The front ball bearing of a servo motor drops into its housing from behind and must be kept there. Design the piece that holds it.

The bearing is 52 mm outside, and its inner ring, which turns, is 33.6 mm across. The outer ring stands 0.2 mm proud of the housing's face. That face is 63 mm across and has four M3 threads on a 61 mm circle, 90° apart, each in a small boss. The shaft's 33 mm collar passes through the middle at assembly.

The coil ends leave a 73 mm opening around the place, and the rotor starts 5 mm behind the bearing, screw heads included. Thrust on the outer ring is 196 N rearward. Dry, inside the motor; 20,000 a year.

A flat ring does this, so it is blanked and pierced from 2 mm S355 strip in one press tool and zinc plated.

The outside is 71 mm, 1 mm inside the coil ends all round, which leaves 3.3 mm of metal outside each screw hole. The 46 mm bore laps the bearing's outer ring by 3 mm and stays 6 mm clear of the turning inner ring, and the shaft's collar passes with room.

The ring rests on the bearing and not on the housing, because the bearing stands 0.2 mm proud. Tightening the four screws through their 3.4 mm holes therefore bends the plate slightly and keeps the bearing clamped against its shoulder. At 2 mm thick it leaves 3 mm to the rotor for low screw heads. It has no front or back, so it can't be fitted the wrong way round.

The model, in FreeCAD:

```python
"""Bearing retainer."""

import math
import FreeCAD as App
import Part
from FreeCAD import Vector

THREADS = {3: (0.5, 2.5, 3.4, 7.5, 9), 4: (0.7, 3.3, 4.5, 9, 10.5), 5: (0.8, 4.2, 5.5, 12, 14)}
RETAINER = (46, 71, 2)
RETAINER_CIRCLE = 61


def polar(radius, degrees):
    return radius * math.cos(math.radians(degrees)), radius * math.sin(math.radians(degrees))


CORNERS = (45, 135, 225, 315)
RETAINER_SCREWS = [polar(RETAINER_CIRCLE / 2, a) for a in CORNERS]

retainer = Part.makeCylinder(RETAINER[1] / 2, RETAINER[2])
retainer = retainer.cut(Part.makeCylinder(RETAINER[0] / 2, RETAINER[2]))
for x, y in RETAINER_SCREWS:
    retainer = retainer.cut(Part.makeCylinder(THREADS[3][2] / 2, RETAINER[2], Vector(x, y, 0)))

result = retainer
Part.show(result)
```
